- This part houses a ring magnet, carries its flux down to a steel platform, and is the foot on which a tube rack stands.
- Datum: the contact face on the platform's rubber mat is z = 0, centre on the axis, z up.
- Magnet: ferrite ring, 60 x 32 x 8 mm, edges chamfered 0.8 mm, magnetised along the axis, glued in. It is brittle and must stay at least 0.3 mm off the mat.
- Deck above: underside at z = 12 mm, clamped by a central M5 screw. The nut, 8 mm across flats, is tightened from below.
- Rivet ends, 3.8 mm across, hang 0.5 mm under the deck, the nearest centred 32.5 mm from the axis.
- Open holes in the deck begin 45.25 mm from the axis and stay uncovered.
- Tubes are pressed down at their middles, up to 43.5 mm off-centre; the rack must not tip.
- Landings many times a day; wiped with ethanol.
- Yearly need: 2,000.

Two neighbours settle the diameter. The rim must reach past 43.5 mm so that a press at the middle of an outer tube cannot tip the rack, and stop short of 45.25 mm to leave the holes open. I make it 90 mm across.

The part has to carry flux, so it is mild steel, DC01. With about 0.2 T through the ring, the 1.5 mm floor at the ring's edge sees 0.2 x 2,023 / (π x 60 x 1.5) = 1.4 T. At 1 mm it would be 2.1 T, which is saturated.

The inside is 8.5 mm deep, so the rim stands 0.5 mm below the magnet and takes the landings. A boss raised 2 mm meets the deck, clears the rivet ends and gives the nut a steel seat inside the ring's bore. Its bend ends 16.7 mm from the axis, and the ring's flat face begins at 16.8 mm, so a centred ring lies flat.

A shallow shape with a 3 mm inside corner draws and embosses in one stroke. Zinc plating follows.

The model, in build123d:

```python
"""Cup. Mouth down. Its rim is the outer pole and stands on the shaker's mat, just proud of the magnet."""

from build123d import *

SCREW_HOLE = 5.5
CUP_D, CUP_H, CUP_T, CUP_R = 90, 10, 1.5, 3
BOSS_D, BOSS_TOP_D, BOSS_H = 31, 24, 2  # carries the plate, with the rivets' ends clear of the cup
BOSS_TOP = CUP_H + BOSS_H


def cup_outside():
    with BuildPart() as outside:
        with BuildSketch(Plane.XZ) as section:
            Polygon((0, 0), (CUP_D / 2, 0), (CUP_D / 2, CUP_H), (BOSS_D / 2, CUP_H), (BOSS_TOP_D / 2, BOSS_TOP), (0, BOSS_TOP), align=None)
            fillet(section.vertices().filter_by(lambda corner: corner.X > 0 and corner.Y > 0), CUP_R + CUP_T)
        revolve(axis=Axis.Z)
    return outside.part


with BuildPart() as cup:
    add(cup_outside())
    offset(amount=-CUP_T, openings=cup.faces().sort_by(Axis.Z)[0])
    Hole(SCREW_HOLE / 2)

result = cup.part
```
